Three AA cells lie side by side in a toy's battery bay, alternately reversed, and this contact joins the end of one to its neighbour's, carrying up to 1.4 A, for a second, when the toy's motor stalls. It is held on the bay's floor by one 2.3 mm screw midway between the two cells; from that screw the cells' axes are 7.4 mm to either side and 9.6 above the floor, their ends stand 4.65 toward the end wall, and that wall is at 6.9. A low fence 3.1 mm on the other side of the screw can keep it from turning, cells are pushed in from above, and each toy takes two, so 200,000 are needed a year.

One strip has to be both conductor and spring. Stainless spring steel 301, 0.2 mm thick, is stamped and formed, then nickel plated for a sound contact.

The foot is flat, 6 × 20.8 mm, with a 2.5 mm hole for the screw. Its long straight edge lies 0.1 mm from the fence, so a single screw is enough.

Two leaves, each 6 mm wide, rise from the foot in front of the cells. They bend by 107°, a little past upright, so that they lean toward the cells and touch them at the height of their axes. The bend stays 0.7 mm clear of the end wall.

With the contact point 9.6 mm up, a leaf gives about 3 × 190,000 × 0.004 / 9.6³ = 2.6 N per mm of deflection. A free leaf that just touched a cell that ends at 4.65 mm, which is 50.3 mm long, would not press on it, and an AA cell may be as short as 49.2 mm, which would leave 0.55 mm open at each end. So the free leaf stands 1 mm further in, at 3.65 mm. It presses with 1.2 N on the shortest cell and 2.8 N on the longest, of 50.5 mm, which is to be tested. The leaves at the outer cells' other ends belong to the terminal contacts, whose designer is asked for the same 107° and 1 mm. Above the contact point the tail turns back by 45°, away from the cell. Its tip stands only 0.3 mm outside the end of the longest cell, so a cell pushed in centred from above slides down it, but a long cell that is pushed in off centre may catch on the tip, which is to be tested too.

The part in CadQuery (millimetres):

```python
"""Bridge contact."""

import math
import cadquery as cq

CLEAR_D = 2.5
CELL_L = 50.3
CELL_PITCH = 14.8
CELL_H = 26.6
BAY_FLOOR = 17
STRIP, LEAF_W, LEAF_R, LEAF_BEND, LEAF_TAIL_BEND, LEAF_TAIL = 0.2, 6, 1.2, 107, 45, 2.6
LEAF_PRESS = 1  # the free leaf stands so far inside the cell's end, to press on the shortest cell too
CONTACT_SCREW_X = 20.5


def polar(r, degrees, about=(0, 0)):
    return about[0] + r * math.cos(math.radians(degrees)), about[1] + r * math.sin(math.radians(degrees))


def square(u0, u1, v0, v1):
    return [(u0, v0), (u1, v0), (u1, v1), (u0, v1)]


LEAF_TURN = math.radians(LEAF_BEND)
LEAF_L = (CELL_H - BAY_FLOOR - (STRIP + LEAF_R) + (2 * LEAF_R + STRIP) * math.cos(LEAF_TURN)) / math.sin(LEAF_TURN)
LEAF_ROOT = CELL_L / 2 - LEAF_PRESS - CONTACT_SCREW_X + LEAF_R + STRIP - (2 * LEAF_R + STRIP) * math.sin(LEAF_TURN) - LEAF_L * math.cos(LEAF_TURN)
BRIDGE_FOOT = (-3, 3, -(CELL_PITCH + LEAF_W) / 2, (CELL_PITCH + LEAF_W) / 2)


def contact(foot, leaves, holes):
    """A flat foot with leaves that rise from it and lean on the cells' ends"""
    first = (LEAF_ROOT, STRIP + LEAF_R)
    second = polar(2 * LEAF_R + STRIP, LEAF_BEND - 90, polar(LEAF_L, LEAF_BEND, first))
    root = (-90, LEAF_BEND / 2 - 90, LEAF_BEND - 90)
    nose = (LEAF_BEND + 90, LEAF_BEND + 90 - LEAF_TAIL_BEND / 2, LEAF_BEND + 90 - LEAF_TAIL_BEND)
    tail = LEAF_BEND - LEAF_TAIL_BEND
    inner, outer = LEAF_R, LEAF_R + STRIP

    part = cq.Workplane("XY").polyline(square(*foot)).close()
    for at, d in holes:
        part = part.moveTo(*at).circle(d / 2)
    part = part.extrude(STRIP)

    for y in leaves:
        leaf = (
            cq.Workplane("XZ", origin=(0, y, 0))
            .moveTo(foot[1], STRIP)
            .lineTo(*polar(inner, root[0], first))
            .threePointArc(polar(inner, root[1], first), polar(inner, root[2], first))
            .lineTo(*polar(outer, nose[0], second))
            .threePointArc(polar(outer, nose[1], second), polar(outer, nose[2], second))
            .lineTo(*polar(LEAF_TAIL, tail, polar(outer, nose[2], second)))
            .lineTo(*polar(LEAF_TAIL, tail, polar(inner, nose[2], second)))
            .lineTo(*polar(inner, nose[2], second))
            .threePointArc(polar(inner, nose[1], second), polar(inner, nose[0], second))
            .lineTo(*polar(outer, root[2], first))
            .threePointArc(polar(outer, root[1], first), polar(outer, root[0], first))
            .lineTo(foot[1], 0)
            .close()
            .extrude(LEAF_W / 2, both=True)
        )
        part = part.union(leaf)
    return part


BRIDGE = (BRIDGE_FOOT, (-CELL_PITCH / 2, CELL_PITCH / 2), [((0, 0), CLEAR_D)])

result = contact(*BRIDGE)
```
